- Axle for the steel wheels and side rollers of a carriage inside a vacuum valve; one design for all eight.
- Datum: the carriage face beside the wheel. The hole in it is 3 mm and goes through. At the side rollers the metal is only 5.6 mm thick, and nothing should stand out beyond it.
- Wheel or roller: 2.8 mm thick, 4 mm bore, with a recess 6.5 mm wide and 0.6 mm deep in its outer face. It needs 0.2 mm of end play.
- At the wheels, the valve's wall is 3.75 mm from the datum.
- Four wheels share the gate's 540 N, so each axle takes 135 N, centred 1.5 mm from the datum.
- 40,000 cycles between services, 1e-10 mbar, 200 °C bake. Grease is not allowed.
- Annual quantity 3,200.

With no grease allowed, the bearing surface has to come from the material. I turn the whole pin from phosphor bronze, so the steel wheel runs directly on it and no separate bush is needed. The alloy has no zinc to evaporate during the bake.

The journal is 3.96 mm in a 4 mm bore. Over the 2.2 mm of bore that bears, the pressure is 135 / (3.96 × 2.2) = 15 MPa.

The shank is 3.03 mm, pressed into the 3 mm hole, with a short taper to start it. Bending where it enters the carriage is 135 × 1.5 / 2.73 = 74 MPa. At 5.5 mm long, it stays within the 5.6 mm metal.

The step between shank and journal stops the pin at the carriage face. The journal is 2.4 mm long, so the wheel always keeps its 0.2 mm of end play. The 6 x 0.8 mm head sits partly in the wheel's recess. In all, 3.2 mm stands out, 0.55 mm short of the wall.

CAD program (CadQuery, mm):

```python
"""Wheel pin. The bronze journal of a wheel or a side roller."""

import cadquery as cq

PLAY = 0.04  # running fits, off the shaft
TIGHT = 0.03  # press fits, on the shaft
FLOAT = 0.1  # end play on each side of the wheel
SMALL_PIN = 3
WHEEL_T = 2.8
WHEEL_RECESS = 0.6
AXLE_SHANK, AXLE_HEAD_D, AXLE_HEAD = 5.5, 6, 0.8
PIN = 4


def half_section(points):
    """The section to revolve about z, from pairs of diameter and height."""
    return cq.Workplane("XZ").polyline([(d / 2, z) for d, z in points]).close()


JOURNAL = WHEEL_T - WHEEL_RECESS + 2 * FLOAT
AXLE = [(SMALL_PIN - 0.3, -AXLE_SHANK), (SMALL_PIN + TIGHT, 0.5 - AXLE_SHANK), (SMALL_PIN + TIGHT, 0), (PIN - PLAY, 0), (PIN - PLAY, JOURNAL),
        (AXLE_HEAD_D, JOURNAL), (AXLE_HEAD_D, JOURNAL + AXLE_HEAD)]

pin = half_section([(0, JOURNAL + AXLE_HEAD), (0, -AXLE_SHANK)] + AXLE).revolve(360, (0, 0, 0), (0, 1, 0))

result = pin
```
